- Turned by a force knob, this cam lifts a cup of test weights in seven equal steps of 2 mm, one for each 45°. Stops elsewhere limit the knob to 315°.
- Datum: the knob shaft's axis, in the follower's plane.
- Follower: a ball end of 4.5 mm diameter, straight above the axis. Its centre must stand at 12.65 mm for the lowest step and 18.35 mm for the highest.
- The follower sits 44 mm from the pivot of two arms, the cup 108 mm. Cup and weights, 1.5 kg, press it down with 1.5 x 9.81 x 108/44 = 36 N.
- Shaft 7.97 mm, with a flat 3 mm from its axis, centred 10 mm left of the follower. At the lowest step the flat faces straight up. Seen from the right, the shaft turns anticlockwise to lift the cup.
- A fixed cheek stands 35.5 mm to the left. The part also keeps the shaft from moving left.
- Room: a floor 17 mm below the axis; the cup 22 mm in front.
- Greased, indoors. Quantity 400 a year.

Equal clicks need a radius that grows evenly. Taking off the ball's 2.25 mm, it goes from 10.4 to 16.1 mm over 315°, or 0.81 mm a step, and the arms turn that into 0.81 x 108/44 = 2 mm. The largest radius leaves 0.7 mm above the floor. The spiral runs on a little past both end positions, so the ball never stands on the drop between them.

The ball presses on a small spot with 36 N and slides at every click. So the cam is 42CrMo4, nitrided, with its bore ground afterwards to 8 mm for a close sliding fit. Hub and bore are turned on the bar, and the spiral is milled with the hub held in a collet. The track is 8 mm wide.

The hub is 16 mm across and reaches to 0.2 mm from the left cheek. That stops the shaft on this side without a separate collar. An M4 set screw in the hub bears on the shaft's flat, which fixes the cam's angle to the knob.

CAD program (build123d, mm):

```python
"""Spiral cam. Each step of the knob lifts the cup by one step; its hub ends at the left cheek. z runs along the shaft to the right, and +y is up, with the cam at its lowest step."""

import math
from build123d import *

BACK = (0, 1, 0)
UP = (0, 0, 1)
ORIGIN = (0, 0, 0)


def sin(degrees):
    return math.sin(math.radians(degrees))


def cos(degrees):
    return math.cos(math.radians(degrees))


def ring(radius, angles, z=0.0, x=0.0, y=0.0):
    """Points on a circle about the z axis, or about (x, y)."""
    return [(x + radius * cos(a), y + radius * sin(a), z) for a in angles]


CUP_STEP = 2
CUP_RISE = 7 * CUP_STEP
CUP_PINS_Z = (486, 519.5)
KNOB_Y = 64
KNOB_Z = 511
KNOB_STEP = 45
FORCE_SHAFT_D = 8
HUB_D = 16
SPIRAL_LOCK = -10
ARM_Y = 108
ARM_Z = CUP_PINS_Z[1] + CUP_RISE / 2
ARM_DIP = math.degrees(math.atan(CUP_RISE / 2 / ARM_Y))
CHEEK_IN = 35.5
BRIDGE_Y = KNOB_Y - ARM_Y
FOLLOWER_R = 2.25
SPIRAL_LOW, SPIRAL_HIGH = (ARM_Z - KNOB_Z - FOLLOWER_R + s * BRIDGE_Y * sin(ARM_DIP) for s in (1, -1))
SPIRAL_W = 8
LOW = (Align.CENTER, Align.CENTER, Align.MIN)


def at(point, way=UP, x=None):
    """The place at a point, with its z axis along way."""
    return Plane(point, x_dir=x, z_dir=way).location


def outline(points):
    """A sketch through corners (u, v), or (u, v, radius) where they are rounded."""
    with BuildSketch() as sketch:
        Polygon(*[p[:2] for p in points], align=None)
        for u, v, radius in (p for p in points if len(p) > 2 and p[2]):
            fillet(sketch.vertices().sort_by_distance((u, v, 0))[0], radius)
    return sketch.sketch


def turned(profile):
    """Adds a profile of (r, z) corners, revolved about z."""
    revolve(Plane.XZ * outline(profile), Axis.Z)


def boss(d, length, points=(ORIGIN,), way=UP, mode=Mode.ADD):
    with Locations(*[at(p, way) for p in points]):
        Cylinder(d / 2, length, align=LOW, mode=mode)


def drill(d, depth, points=(ORIGIN,), way=UP):
    boss(d, depth, points, way, Mode.SUBTRACT)


def hub(d, end, face):
    """Adds a hub along z, from a face to its end, with an eased root."""
    ease = math.copysign(0.5, end - face)
    turned([(0, face), (d / 2 + 0.5, face), (d / 2, face + ease), (d / 2, end), (0, end)])


def spiral_outline(corner=3.5):
    rate = (SPIRAL_HIGH - SPIRAL_LOW) / (7 * KNOB_STEP)
    points = [ring(SPIRAL_LOW + rate * a, [90 - a])[0][:2] for a in (*range(-20, 320, 20), 325)]
    with BuildSketch() as sketch:
        with BuildLine():
            Spline(*points)
            Line(points[-1], points[0])
        make_face()
        for point, radius in ((points[0], corner), (points[-1], 0.5)):
            fillet(sketch.vertices().sort_by_distance((*point, 0))[0], radius)
    return sketch.sketch


with BuildPart() as part:
    extrude(spiral_outline(), SPIRAL_W / 2, both=True)
    hub(HUB_D, 0.2 - CHEEK_IN, -SPIRAL_W / 2)
    drill(FORCE_SHAFT_D, 2 * CHEEK_IN, [(0, 0, -CHEEK_IN)])
    drill(4, HUB_D / 2, [(0, 0, SPIRAL_LOCK)], BACK)

result = part.part
```
